The glass lid of a tissue processor's chamber must seal against both 0.35 bar of pressure and 0.5 bar of vacuum, while closing under a light hand latch. Please design its gasket.

Datum: centre of the chamber mouth, rim plane at height 0, lid closed. The rim is flat; the mouth is slightly oval and reaches radius 111.3 at its widest. The round glass is 256 mm across and 11 mm thick, with its underside at height 5. It sits in a 260 mm bore in a metal frame. A clamp ring with a 245 mm bore is screwed on from below, its upper face at height 3.5. The gasket must also cushion the glass from the metal beneath and around it. It meets xylene, alcohol, formalin and paraffin at up to 65 C. One per machine, 400 a year.

Squeezing a solid ring hard enough for both directions would overload a hand latch. Two thin lips let the pressure do the sealing. They spread from radius 117 to tips near 113 and 121. Chamber pressure pushes the inner lip onto the rim; under vacuum, the outside air pushes the outer one down. Drawn free, both reach 1 mm below the rim plane, so they bend on closing.

FKM stands the solvents and the heat. The section has undercut lips but is the same all the way round, so it is compression moulded as one ring and stretched off the tool.

A flange 1.8 mm thick lies under the glass. The clamp ring pinches it by 0.3 mm, about 17%, which seals the glass too. A 2 mm collar, 6 mm high, fills the gap between glass and frame.

Bent, the inner tip spreads to about radius 112, barely outside the mouth; a first sample must confirm that it stays on the rim.

CAD program (FreeCAD, mm):

```python
"""Lid gasket. A seat for the glass, and two lips, drawn free, that bend 1 mm: pressure shuts the inner one, vacuum the outer."""

import FreeCAD as App
import Part
from FreeCAD import Vector

LID_Z = 3.5
GLASS_D = 256
GLASS_Z = 5
LIP_R = 117

rim, root = GLASS_D / 2, LID_Z - 0.3
inner, outer = [[(LIP_R + s * r, z) for r, z in ((3.9, -1), (4.4, -0.6), (1.2, root))][::s] for s in (-1, 1)]

profile = [
    (LIP_R - 1.2, GLASS_Z),
    *inner,
    (LIP_R, 3),
    *outer,
    (rim + 2, root),
    (rim + 2, GLASS_Z + 6),
    (rim, GLASS_Z + 6),
    (rim, GLASS_Z),
]
points = [Vector(r, 0, z) for r, z in profile]
face = Part.Face(Part.makePolygon(points + points[:1]))

result = face.revolve(Vector(0, 0, 0), Vector(0, 0, 1), 360)
Part.show(result)
```
